Behind the saw head of a tracked machine, a cross wall with its front face 349 mm behind the wheel spindle joins two track beams, backs the spindle's two plates at y = 46 and 175, and carries the front of the motor deck; y is measured from the machine's middle and z from the floor. The beams' tops lie at z = 160 and their outer faces at y = ±190, the deck behind the wall lies at z 396 to 408, and a lifting bow 100 mm wide stands on the wall at y = -14, z = 408 and pulls up with 2.5 kN. An M12 jack screw at y = 132, z = 418 pushes the motor back against 4.2 kN of belt pull, and an M6 screw at y = 85, z = 402 holds a hood on the front face; the machine works in spray, and 200 walls are needed a year.

One flat plate can do all this, so it is laser-cut from 10 mm S235, tapped, and welded in. It is 380 mm wide, to the beams' outer faces, and runs from their tops at z = 160 to the deck's top at z = 408. The lifting bow therefore stands on a full edge and is welded there.

The jack screw lies 10 mm above that edge, so a tab 40 mm wide rises to z = 436 round its thread. The belts load the tab with 4,200 x 10 = 42,000 Nmm. Its section modulus is 40 x 10² / 6 = 667 mm³, which gives 63 MPa, well inside S235.

The hood's screw would lie only 6 mm below the top edge. A small ear, 24 mm wide, raises the edge there to z = 416 and gives the thread 14 mm.

The part in build123d (millimetres):

```python
"""Bulkhead, drawn lying flat: x here is the machine's y, y is its z from the floor, and z runs rearward from the wall's front face."""

from build123d import *

BEAM = (40, 80, 4)
BEAM_Y = 170
BEAM_Z = 120
FRAME_Y, BEAM_TOP = BEAM_Y + BEAM[0] / 2, BEAM_Z + BEAM[1] / 2
PLATE_T = 10
DECK_Z = 408
JACK = (132, 418)
HOOD_SCREW_Z = 402
HOOD_FRONT_SCREW = 85
UP = (0, 0, 1)


def outline(points, plane=Plane.XY):
    """A polygon; a corner (x, y, r) is rounded."""
    with BuildSketch(plane) as sketch:
        Polygon(*[p[:2] for p in points], align=None)
        for x, y, r in [p for p in points if len(p) == 3]:
            fillet(sketch.vertices().sort_by_distance((x, y, 0))[0], r)
    return sketch.sketch


y, z = JACK
with BuildPart() as plate:
    extrude(outline([(-FRAME_Y, BEAM_TOP), (FRAME_Y, BEAM_TOP), (FRAME_Y, DECK_Z), (y + 20, DECK_Z), (y + 20, z + 18, 8), (y - 20, z + 18, 8),
                     (y - 20, DECK_Z), (-FRAME_Y, DECK_Z)]), PLATE_T, dir=UP)
    with BuildSketch():  # an ear gives the hood's screw its edge distance
        with Locations((HOOD_FRONT_SCREW, DECK_Z)):
            RectangleRounded(24, 16, 5)
    extrude(amount=PLATE_T)
    with Locations(JACK):
        Hole(12 / 2)
    with Locations((HOOD_FRONT_SCREW, HOOD_SCREW_Z)):
        Hole(6 / 2)

result = plate.part
```
